Two halves of a steel basket are pushed together end to end, and four pairs of square tube ends have to find each other. We want a small guide in one tube of each pair, 48,000 a year.

The tubes are 17.6 mm square inside. From the end of the tube that holds the guide, a 6 mm hole in the side wall is centred 8 mm in, for a plug weld. The opposite tube's end stands 1 mm away once the halves are home. Until then it can be off line by several millimetres, and after that by up to 1 mm.

Bolted plates carry the load across the joint, so the guide must not bind or take any. Powder coating will reach it.

This is a headed pin with two jobs, so it gets two diameters. The butt is 17.2 mm across and 16 mm long. It nearly fills its own tube, which centres the pin, and its middle lies under the plug weld's hole.

The nose is 15 mm. Even with the butt resting against the welded wall, it keeps 1.1 mm to the opposite bore, so the joint can sit about 1 mm off line without binding. It stands out 22 mm, and the last 10 mm taper to 9 mm. At the tip that leaves about 4 mm on each side to catch a tube that is off line.

At 48,000 a year I have it cold headed from C10C wire of the nose's diameter. Heading wastes no metal on the step, and the shape has no undercut. It is tumbled, then welded in and coated with the basket.

CAD program (CadQuery, mm):

```python
"""Spigot."""

import cadquery as cq

SPIGOT_BUTT, SPIGOT_BUTT_L = 17.2, 16  # fills the bore of its own tube, and so centres the nose
SPIGOT_NOSE, SPIGOT_NOSE_L, SPIGOT_TIP, SPIGOT_TAPER = 15, 22, 9, 10  # over 1 clear all round in the opposite tube
SPIGOT_PROFILE = [(0, -SPIGOT_BUTT_L), (SPIGOT_BUTT / 2, -SPIGOT_BUTT_L), (SPIGOT_BUTT / 2, 0), (SPIGOT_NOSE / 2, 0),
                  (SPIGOT_NOSE / 2, SPIGOT_NOSE_L - SPIGOT_TAPER), (SPIGOT_TIP / 2, SPIGOT_NOSE_L), (0, SPIGOT_NOSE_L)]

spigot = cq.Workplane("XZ").polyline(SPIGOT_PROFILE).close().revolve(360, (0, 0, 0), (0, 1, 0))

result = spigot
```
